This heat exchanger boils R-410A inside a tank of deionised water and must draw about 3.1 kW from it, at up to 27 bar when the chiller stands still; 400 are needed a year. With the datum at the top of its suction end, x along the tank, y across it and z up, its inlet end stands at (190, 140, 0) mm; both ends are upright, pass through a 1.5 mm stainless lid whose top is at z = -17, where they must be sealed for good, and go 6 mm deep into sockets of 9.6 mm bore, which must never leak. Inside, the tank reaches from x = -50 to 270, from y = -28 to 168 and down to z = -253, with the water's surface at z = -73.

The water also flows through the laser, so the tube must not corrode or shed metal into it. I use 304 tube of 9.5 x 0.6 mm, which can be TIG-welded straight into the stainless lid and is passivated afterwards. At 27 bar its wall sees 2.7 x 9.5 / (2 x 0.6) = 21 MPa.

One length is wound into a coil with its axis lying along the tank: 9.5 turns of 70 mm radius at a pitch of 20. The half turn brings the two ends out on opposite sides, under their holes in the lid, and both rise as straight tails. There is no joint under water.

The coil lies wholly below the surface, by 17 mm, and clears the floor by 14. Gaps of 10.5 mm between turns let the water through.

The turns have π x 9.5 x 4,180 mm = 0.125 m² of surface, so 3.1 kW means 25 kW/m². That depends on the returning water stirring the tank, and must be tested.

CAD program (FreeCAD, mm):

```python
"""Evaporator. Coil in the tank; the origin is at the top of its suction tail."""

import FreeCAD as App
import Part
from FreeCAD import Vector

COIL_D = 9.5
COIL_WALL = 0.6
COIL_R = 70
COIL_PITCH = 20
COIL_TURNS = 9.5
COIL_Z = 335
COIL_TOP_Z = 500

tail = COIL_TOP_Z - COIL_Z

helix = Part.makeHelix(COIL_PITCH, COIL_PITCH * COIL_TURNS, COIL_R)
helix.Placement = App.Placement(
    Vector(0, COIL_R, -tail),
    App.Rotation(Vector(0, -1, 0), Vector(0, 0, -1), Vector(1, 0, 0)),
)
path = Part.Wire(helix.Edges)


def sweep(radius):
    """A solid round bar along the coil."""
    section = Part.Wire(Part.makeCircle(radius, Vector(0, 0, -tail)))
    return path.makePipeShell([section], True, True)


piece = sweep(COIL_D / 2).cut(sweep(COIL_D / 2 - COIL_WALL))
ends = [f for f in piece.Faces if isinstance(f.Surface, Part.Plane)]
piece = piece.fuse([f.extrude(Vector(0, 0, tail)) for f in ends]).removeSplitter()

result = piece
Part.show(result)
```
